A robot's rack gripper has an air cylinder with two side plates that reach forward to a hanger bar. The head joins the side plates to the cylinder.

Datum: the cylinder's axis and its front face; dimensions in mm. The cylinder is 64 square, with through holes for four long M5 screws at (±25, ±25) that tie it to the arm. A 20 mm push rod moves through the head along the axis. The side plates stand against x = ±32, are 8 thick, and have 6.6 holes at y = ±14, 6 ahead of the cylinder face. A rod guide begins 28 ahead of that face.

Clamping pulls the side plates forward with 1,170 N. With full racks held level, the head also carries about 77 N m about x. Damp air and coating mist. The yearly need is 400.

The head is a block that takes long screws one way and side screws the other. I mill it from 6061-T6 plate, 64 × 72 × 12 mm. The 64 sets the gap between the side plates. With 12 mm of thickness the side holes lie in the middle, with 3 mm of metal on each side of an M6 thread.

The 77 N m, shared by two plates and taken over a 28 mm pitch, puts about 1.4 kN on each side screw, and clamping adds 0.3 kN. An M6 tightened to 12 kN holds that by friction only from a coefficient of 0.14 up, so the faces must be clean and dry, and the level pose needs a test. The threads are 14 deep, more than twice their diameter because they are in aluminium, and they end well clear of the rod's hole.

That hole is 22 mm, 1 mm clear all round: the rod has its own guides and must not touch here. Four 5.5 mm holes let the cylinder's screws clamp head and cylinder together, so the head needs no fastening of its own.

The model, in CadQuery:

```python
"""Gripper head. z runs forward along the cylinder's axis from its rear face; its front face, the brief's datum, lies at z = 70."""

import cadquery as cq

PITCHES = {3: 0.5, 4: 0.7, 5: 0.8, 6: 1, 8: 1.25, 10: 1.5, 12: 1.75, 16: 2}
CLEAR = {3: 3.4, 4: 4.5, 5: 5.5, 6: 6.6, 8: 9, 10: 11, 12: 13.5, 16: 18}

GRIPPER_HALF = 32
WEDGE_HALF = 36
CYLINDER_LONG = 70
CYLINDER_ROD = 20
HEAD_THICK = 12
CYLINDER_SPOTS = [(x, y) for x in (-25, 25) for y in (-25, 25)]
CLAW_SPOTS = (-14, 14)


def tapped(plane, spots, d, depth):
    """Cutters for blind tapped holes that run against the plane's normal."""
    drill = d - PITCHES[d]
    drilled = depth + 3 * PITCHES[d]
    threads = cq.Workplane(plane).pushPoints(spots).circle(d / 2).extrude(-depth)
    drills = cq.Workplane(plane).pushPoints(spots).circle(drill / 2).extrude(-drilled)
    return threads.union(drills)


head = (
    cq.Workplane("XY", origin=(0, 0, CYLINDER_LONG))
    .rect(2 * GRIPPER_HALF, 2 * WEDGE_HALF)
    .extrude(HEAD_THICK)
    .edges("|Z")
    .fillet(2)
)

# rod way
rod_way = (
    cq.Workplane("XY", origin=(0, 0, CYLINDER_LONG))
    .circle((CYLINDER_ROD + 2) / 2)
    .extrude(HEAD_THICK)
)

# cylinder screws
cylinder_screws = (
    cq.Workplane("XY", origin=(0, 0, CYLINDER_LONG))
    .pushPoints(CYLINDER_SPOTS)
    .circle(CLEAR[5] / 2)
    .extrude(HEAD_THICK)
)

# claw screws
claw_side = cq.Plane(
    origin=(GRIPPER_HALF, 0, CYLINDER_LONG + HEAD_THICK / 2),
    xDir=(0, 1, 0),
    normal=(1, 0, 0),
)
claw_screws = tapped(claw_side, [(y, 0) for y in CLAW_SPOTS], 6, 14)

head = (
    head.cut(rod_way)
    .cut(cylinder_screws)
    .cut(claw_screws)
    .cut(claw_screws.mirror("YZ"))
)

result = head
```
